The robot's side panel is cut away round each front wheel, so that it comes off with the wheel on. That leaves a hole in the white side ahead of the tyre. Close it with a cover that stays on the chassis.

From the axle, x rearward and z up: the panel's edge runs from (-147, 90) to (-80, 173), then level to the rear. Below that comes the nose panel, a 2 mm sheet at 49° to the side. Its edge is at x = -149.1, 2.4 mm inside the side panel's outer face, down to a shelf at z = 58.5. Seams should be even and under 1 mm.

The chassis wall lies 2 mm behind the panel's outer face, but only from x = -106 rearward. It has M4 threads at (-88, 105) and (-66, 150). The tyre has a radius of 165, and its inner side is 6 mm outside the panel's face. No load but a knock by hand. Left and right together, 120 a year.

The cover has to lie flush with the panel, and the wall is 2 mm behind that face. A flat 2 mm sheet of 5052-H32 fills the depth exactly. It is laser cut, tumbled to break the edges and powder coated white. Being flat with plain holes, it fits either side of the robot.

Its top follows the panel's edge, set back 0.4 mm for the seam. Its front is upright at x = -148.5, which is 1.5 mm ahead of the panel's front corner, because the nose panel stops short of that corner. With the front just behind the corner, at x = -146.6, the seam there would be 1.9 mm wide and miss the limit of 1 mm. The 1.9 mm further forward count for 1.9 × cos 49° = 1.2 mm across the seam, which leaves 0.7 mm. In return the cover's front edge stands 1.1 mm proud of the nose panel's face, over a height of 28 mm. It ends 0.9 mm above the shelf. Towards the wheel I cut it off along a slant that lies behind the tyre, except at the top corner, so little of that edge shows.

Two 4.5 mm holes take M4 button screws. Their heads stand 2.2 mm proud, which leaves 3.8 mm to the tyre. They also sit behind it, so the cover goes on before the wheel. The front 42.5 mm reaches past the wall unsupported, which is enough for a knock by hand.

CAD program (build123d, mm):

```python
"""Wheel cheek."""

from functools import cache
from build123d import *

SKIN = 2
SEAM = 0.4  # between neighbouring facets and panels
NOSE_CORNER_X = -159
NOSE_TUCK_Z = 255
NOSE_TUCK = 12
CHEEK_REACH = 1.9  # carries the front forward, as the nose panel stops short of the side panel's corner
CHEEK_EDGE, CHEEK_SCREWS = [(-50, 300), (-100, 224)], [(-88, 270), (-66, 315)]  # behind the tyre
WHEEL_NOTCH = [(-80, 338), (80, 338), (172, 235)]  # clears the tyre, so that the panel comes off with the wheel on
CLEAR = {2: 2.4, 2.5: 2.9, 3: 3.4, 4: 4.5, 5: 5.5, 6: 6.6, 8: 9}  # clearance holes
CUT = Mode.SUBTRACT


def outline(points, plane=Plane.XY, r=0):
    if sum(a[0] * b[1] - b[0] * a[1] for a, b in zip(points, [*points[1:], points[0]])) < 0:
        points = points[::-1]
    with BuildSketch(plane) as sketch:
        Polygon(*points, align=None)
        if r:
            fillet(sketch.vertices(), r)
    return sketch.sketch


def disc(d, z0, z1, places=((0, 0),), mode=Mode.ADD, on=Location()):
    with Locations(*(on * Pos(*p, (z0 + z1) / 2) for p in places)):
        Cylinder(d / 2, abs(z1 - z0), mode=mode)


def holes(d, z0, z1, places=((0, 0),), on=Location()):
    disc(d, z0, z1, places, CUT, on)


def sides_of(facet):
    return list(zip(facet, [*facet[1:], facet[0]]))


def normal_of(facet):
    return sum((a.cross(b) for a, b in sides_of(facet)), Vector()).normalized()


def set_back(facet, amounts):
    """The facet with each side moved in by its amount."""
    normal, ways = normal_of(facet), [(b - a).normalized() for a, b in sides_of(facet)]
    starts = [p + normal.cross(way) * amount for p, way, amount in zip(facet, ways, amounts)]
    return [starts[k] + ways[k] * ((starts[k - 1] - starts[k]).cross(ways[k - 1]).dot(normal) / ways[k].cross(ways[k - 1]).dot(normal)) for k in range(len(facet))]


def inset(points, amount):
    return [(p.X, p.Y) for p in set_back([Vector(*p, 0) for p in points], [amount] * len(points))]


@cache
def make_wheel_cheek():
    """The side's white face in front of the tyre. x runs rearward from the axle, z up from the floor; the axle is at z = 165."""
    corner, panel_x = WHEEL_NOTCH[0], NOSE_CORNER_X + NOSE_TUCK
    nose_x = panel_x - CHEEK_REACH
    nose_z = NOSE_TUCK_Z - CHEEK_REACH * (corner[1] - NOSE_TUCK_Z) / (corner[0] - panel_x)  # in line with the panel's edge
    edge = [(nose_x, CHEEK_EDGE[1][1]), (nose_x, nose_z), corner, (CHEEK_EDGE[0][0], corner[1]), *CHEEK_EDGE][::-1]
    with BuildPart() as cheek:
        extrude(outline(inset(edge, SEAM), Plane.XZ), SKIN)
        holes(CLEAR[4], 0, SKIN, CHEEK_SCREWS, Plane.XZ.location)
    return cheek.part


result = make_wheel_cheek()
```
